Wanted: a front panel that closes a plastic screen housing on a truck's deck, 300 a year. Users press and knock against it.

Datum is the point where the panel's front plane meets the deck, at mid-width. The front leans back 33° from square to the deck. The housing's open edge is 280 wide, ends 212 up the slope and has 24 mm upper corners. The touch screen is centred 112 up. Its bezel, 254 × 172, lies on the panel, and its body, 228 × 146, goes through. Four 2.9 mm screws on 240 × 158 pass through bezel and panel into the housing. The housing leaves 3 mm for the panel's thickness.

A flat panel is enough, since the housing behind it gives the shape. It is laser-cut from 3 mm aluminium 6061-T6 and painted: stiff enough across the narrow frame round the screen, and it needs no tool.

The outline follows the housing's edge, 280 wide with 24 mm upper corners. The window is 229 × 147, half a millimetre clear of the screen's body all round, and the bezel hides its edge by 12.5. The screen's own four screws pass through 3.4 holes and clamp the panel, so it has no screws of its own.

The lower edge needs care. Because the panel leans, its rear lower corner would meet the deck 3 × tan 33° = 1.95 up the slope. It therefore starts at 2.5, which keeps half a millimetre of air and lets the edge be cut square.

CAD program (CadQuery, mm):

```python
"""Screen fascia. x runs across it and y up its slope; z = 0 is its back, so the datum, on the front plane, lies at z = 3."""

import cadquery as cq


def grid(across, along):
    return [(i * across / 2, j * along / 2) for i in SIDES for j in SIDES]


SIDES = (-1, 1)
CLEARANCE = {3: 3.4, 4: 4.5, 5: 5.5, 6: 6.6, 8: 9, 10: 11, 12: 13.5, 16: 17.5}
POD_W = 280
POD_L = 212
POD_R = 24
FASCIA_T = 3
SCREEN_BODY = (228, 146, 26)
SCREEN_UP = 112
SCREEN_SCREWS = grid(240, 158)
POD_BOSSES = [(x, SCREEN_UP + y) for x, y in SCREEN_SCREWS]


fascia = (
    cq.Workplane("XY")
    .box(POD_W, POD_L - 2.5, FASCIA_T, centered=(True, False, False))
    .translate((0, 2.5, 0))
    .edges("|Z and >Y")
    .fillet(POD_R)
    .edges("|Z and <Y")
    .fillet(1)
)

window = (
    cq.Workplane("XY")
    .box(SCREEN_BODY[0] + 1, SCREEN_BODY[1] + 1, FASCIA_T, centered=(True, True, False))
    .edges("|Z")
    .fillet(3)
    .translate((0, SCREEN_UP, 0))
)

holes = cq.Workplane("XY").pushPoints(POD_BOSSES).circle(CLEARANCE[3] / 2).extrude(FASCIA_T)

result = fascia.cut(window).cut(holes)
```
